A cabinet door of 2 mm mild steel closes on a foam seal all round, but has just one lock, halfway up its edge. The sheet bows there, and the seal's corners stay loose. This part must spread the lock's pull. Measure from the lock's axis, on the door's inner face.

- Two horizontal stiffening angles are welded inside the door and stand 20 mm high. The lower one's upright leg ends 207 mm below the axis. The upper one's projecting leg starts 216 mm above it.
- The lock's nut reaches 14 mm from the axis. Toward the hinges, a switch begins 23 mm from it.
- The lock pulls with about 150 N.
- The door is powder coated afterwards.
- 150 a year.

Between the nut and the switch there are only 9 mm, so the stiffness has to come from depth, not width. A flat strip on edge does that: 3 mm thick, 20 mm deep like the angles, and 423 mm long to fill the space between them. It stands 17 to 20 mm from the lock's axis, with 3 mm free on each side.

As a beam on its own, it sees 150 × 207 × 216 / 423 = 15.9 N m. With a section modulus of 3 × 20² / 6 = 200 mm³, that is 79 MPa, and it bends by about 0.6 mm. Welded to the door it is stiffer still.

It is laser-cut from S235, which welds to the door without trouble and takes the same coat. It needs no holes or bends.

The model, in CadQuery:

```python
"""Door rib. On edge beside the lock, from stiffener to stiffener: it carries the lock's pull to the corners of the seal.

Drawn where it lies in the cart: the lock's axis is at x = 152, z = 432, and the door's inner face at y = -231. The hinges lie toward -x, the cabinet's inside toward +y, and z is up.
"""

import cadquery as cq

CART_Y = 235
BAND_THICK = 6
PANEL_THICK = 2
STIFFENER = (520, 20)
STIFFENER_Z = (205, 648)
DOOR_RIB = (132, 3)

INNER_Y = CART_Y - BAND_THICK
DOOR_Y = -INNER_Y - 2 * PANEL_THICK  # its outer face

(x, thick), inside = DOOR_RIB, DOOR_Y + PANEL_THICK
bottom, top = STIFFENER_Z[0] + STIFFENER[1], STIFFENER_Z[1]

result = (
    cq.Workplane("YZ", origin=(x, inside, bottom))
    .rect(STIFFENER[1], top - bottom, centered=False)
    .extrude(thick)
)
```
